The rotating member of a motor's holding brake is squeezed between two steel plates when the power is off.

- Clamping force: 240 N. It must hold 2.39 N m.
- Hub: 20 mm square with R3 corners. The disc must slide along it freely, with less than 1 degree of lash. The hub enters after the brake is closed.
- The fixed plate stands 8.0 mm from the magnet, on spacers. The moving plate between them is 3.8 mm thick and needs a stroke of 0.2 mm.
- Those spacers are 5 mm across, on a 58 mm circle.
- The plates have a 27 mm bore.
- Up to 5000 rpm when open, in warm, dry air.
- 20,000 a year.

What is left for the disc is 8.0 − 3.8 − 0.2 = 4.0 mm, and any error goes straight into the stroke. So it is hot pressed from a fibre-filled phenolic friction compound with 0.2 mm to spare on each side, then faced.

The spacers leave a radius of 26.5 mm. At 52 mm across, the disc clears them by 0.5. Both faces are sunk by 0.4 mm inside 40 mm, so that only the outer ring rubs, at a mean radius of 23 mm. With a friction of 0.35 it holds 2 × 0.35 × 240 N × 0.023 m = 3.9 N m. The rated torque still holds at 0.22.

The square hole is broached 0.08 mm over the hub, which gives about 0.7 degrees of lash. Both its mouths have 0.4 mm leads to help the hub in.

The part in build123d (millimetres):

```python
"""Friction disc. Faced on both sides, as its thickness sets the air gap; its hole is broached."""

from build123d import *

DRAFT = 1.5
LINING_T = 4
LINING_D, LINING_BORE, LINING_RELIEF, LINING_LEAD = 52, 40, 0.4, 0.4
HUB = 20
HUB_R = 3
HUB_PLAY = 0.08  # in the disc's broached hole: 0.7 degrees of lash


def disc(diameter, at=(0, 0)):
    with BuildSketch() as circle, Locations(at):
        Circle(diameter / 2)
    return circle.sketch


def drafted(sketch, start, end, angle):
    """The sketch extruded from the level start to the level end, narrowing by the angle."""
    with BuildPart() as prism:
        for face in sketch.faces():
            extrude(face if face.normal_at().Z > 0 else -face, abs(end - start), taper=angle)
        if end < start:
            mirror(about=Plane.XY, mode=Mode.REPLACE)
    return Pos(0, 0, start) * prism.part


def hub_outline(play=0.0, turn=45):
    with BuildSketch() as outline:
        RectangleRounded(HUB + play, HUB + play, HUB_R + play / 2, rotation=turn)
    return outline.sketch


LINING_STOCK = 0.2


def friction_disc_moulding():
    with BuildPart() as lining:
        for end, floor, way in ((-LINING_STOCK, LINING_RELIEF, 1), (LINING_T + LINING_STOCK, LINING_T - LINING_RELIEF, -1)):
            add(drafted(disc(LINING_D), LINING_T / 2, end, DRAFT))
            add(drafted(disc(LINING_BORE), end, floor, 30), mode=Mode.SUBTRACT)
            add(drafted(hub_outline(HUB_PLAY + 2 * LINING_LEAD, 0), floor, floor + way * (LINING_LEAD + LINING_STOCK), 45), mode=Mode.SUBTRACT)
            add(drafted(hub_outline(HUB_PLAY - LINING_STOCK, 0), end, LINING_T / 2, 1), mode=Mode.SUBTRACT)
    return lining.part


with BuildPart() as lining:
    add(friction_disc_moulding())
    split(bisect_by=Plane.XY)
    split(bisect_by=Plane.XY.offset(LINING_T), keep=Keep.BOTTOM)
    extrude(hub_outline(HUB_PLAY, 0), LINING_T, mode=Mode.SUBTRACT)

result = lining.part
```
